Each finger of our gripper ends in a stiff tapered peg, and needs a soft gripping tip over it. Measure from the finger's end pivot: z along the peg, x away from the opposite finger.

The peg starts from a flat shoulder at z = 14, where it spans x = −5 to 6 and is 10 mm wide. At its end, z = 46, it spans x = −6.5 to −3.8 and is 4 mm wide. The gripping face must lie at x = −8 over its whole length. The finger tilts shoulder, peg and tip together by 1.5° toward the opposite finger, about x = 0, z = 14, so that two tips meet at their points first. All sizes here are taken before that tilt.

It presses with 9 N for hours and 23 N for moments, on card and small boxes up to 0.8 kg, and must not slip or mark them. It should also get under a carton flap. The shoulder is 18 mm wide and spans x = −5.5 to 9.2. Four per station makes 200 a year.

Grip without marks means rubber, and 200 a year justify a small compression mould: one cavity, and a core that forms the socket for the peg.

The tip is a wedge 36 mm long. At the shoulder it is 18 mm deep and 17 mm wide, which leaves 0.5 mm of the shoulder's width on each side. In depth it overhangs the shoulder by 2.5 mm at the gripping face, which keeps the hard shoulder off the goods, and by 0.8 mm at the back. At the point it is 4 × 6 mm, slim enough to slip under a flap. The gripping face stays flat at x = −8, and all the taper in depth is on the back.

Over the peg the gripping face has 3 mm of rubber at the root and 1.5 mm near the end. It yields to the goods while the peg carries the force. Beyond the peg, the last 4 mm are solid rubber, so the point itself is soft.

The socket's front wall leans 1.5 mm toward the gripping face, and its back wall leans the same way by 9.8 mm. So the tip comes off the core without stretching if it is drawn along the front wall, 2.7° from z. The tip is bonded to the peg, whose flat sides stop it turning.

CAD program (build123d, mm):

```python
"""Fingertip."""

from build123d import *

PAD_X = -8
KNUCKLE_TOP = 14
TIP_TOP = 50


def taper(low, high):
    """A loft between two rounded rectangles (z, x0, x1, width, corner)."""
    with BuildPart() as solid:
        for z, x0, x1, wide, corner in (low, high):
            with BuildSketch(Plane.XY.offset(z)):
                with Locations(((x0 + x1) / 2, 0)):
                    RectangleRounded(x1 - x0, wide, corner)
        loft()
    return solid.part


TIP_PEG = ((KNUCKLE_TOP, PAD_X + 3, 6, 10, 2), (TIP_TOP - 4, PAD_X + 1.5, PAD_X + 4.2, 4, 1))

with BuildPart() as tip:
    add(taper((KNUCKLE_TOP, PAD_X, 10, 17, 4), (TIP_TOP, PAD_X, PAD_X + 4, 6, 1.5)))
    add(taper(*TIP_PEG), mode=Mode.SUBTRACT)

result = tip.part
```
